- One of two negative pins onto which a drone's battery is lowered by hand, several times an hour.
- Battery socket: for an 8 mm round pin whose tip stands 82 mm above the bus bar. Datum: the bar's upper face.
- Bus bar: copper, 5 mm thick, with a 6.2 mm hole. An M6 lock nut goes on from below.
- On its way up the pin passes a rubber seal with a 7.5 mm hole, 48 mm above the datum.
- A positive pin of the same thickness stands 18 mm away.
- Current: 165 A in hover, 340 A for seconds at full thrust.
- The battery may come down slightly off centre. The pin must not turn while its nut is tightened.
- Rain reaches the upper end.
- 20,000 a year.

The pin needs conductivity, strength and a clean contact face. Free-cutting brass turns well and stands a harder sideways push than soft copper; gold plating keeps the face from tarnishing in the rain.

At 8 mm its section is 50 mm²: 3.3 A/mm² in hover and 6.8 A/mm² for the seconds of full thrust. A 1.5 mm chamfer at the tip guides the socket on and helps the pin through the seal, which then grips it by 0.5 mm.

At the foot is a hexagon, 10 mm across flats and 5 mm high. A spanner holds it while the nut is tightened. Its underside also presses on the bar with some 56 mm², so the current enters there and not through the thinner stud. The 6 mm stud is 13 mm long, enough for bar and nut.

The model, in build123d:

```python
"""Minus contact."""

from build123d import *

MINUS_Z = 647
BAR_T = 5
CONTACT_TOP = 734
CONTACT_D = 8


def outline(*corners):
    """A polygon; a corner's third number rounds it."""
    with BuildSketch() as flat:
        Polygon(*[c[:2] for c in corners], align=None)
        for x, y, r in (c for c in corners if len(c) > 2):
            fillet(flat.vertices().sort_by_distance((x, y, 0))[0], r)
    return flat.sketch


def hexagon(flats):
    with BuildSketch() as flat:
        RegularPolygon(flats / 2, 6, major_radius=False)
    return flat.sketch


def pad(sketch, start, end, taper=0, on=Plane.XY, mode=Mode.ADD):
    """Extrudes a sketch, or a list of them, from start to end over a plane; with taper it narrows toward end."""
    run, solids = Vector(0, 0, end - start), []
    for face in [f for s in sketch for f in s.faces()] if isinstance(sketch, list) else sketch.faces():
        solid = Solid.extrude(face, run)
        if taper:
            solid = solid.draft([f for f in solid.faces() if abs(f.normal_at().Z) < 0.5], Plane((0, 0, 0), z_dir=run), taper)
        solids.append(solid.moved(on.offset(start).location))
    add(solids, mode=mode)


def turned(*profile, on=Plane.XY, mode=Mode.ADD):
    """Revolves (radius, height) corners about the plane's normal."""
    add(Solid.revolve(outline(*profile).face().moved(Plane.XZ.location), 360, Axis.Z).moved(on.location), mode=mode)


CONTACT_STUD, CONTACT_AF, CONTACT_HEX = 13, 10, 5  # a spanner holds the hexagon while the nut is tightened
bar_z = MINUS_Z

top, r = CONTACT_TOP - bar_z - BAR_T, CONTACT_D / 2
with BuildPart() as part:
    turned((0, -CONTACT_STUD), (2.3, -CONTACT_STUD), (3, 0.7 - CONTACT_STUD), (3, 0), (r, 0), (r, top - 1.5), (r - 1.5, top), (0, top))
    pad(hexagon(CONTACT_AF), 0, CONTACT_HEX)

result = part.part
```
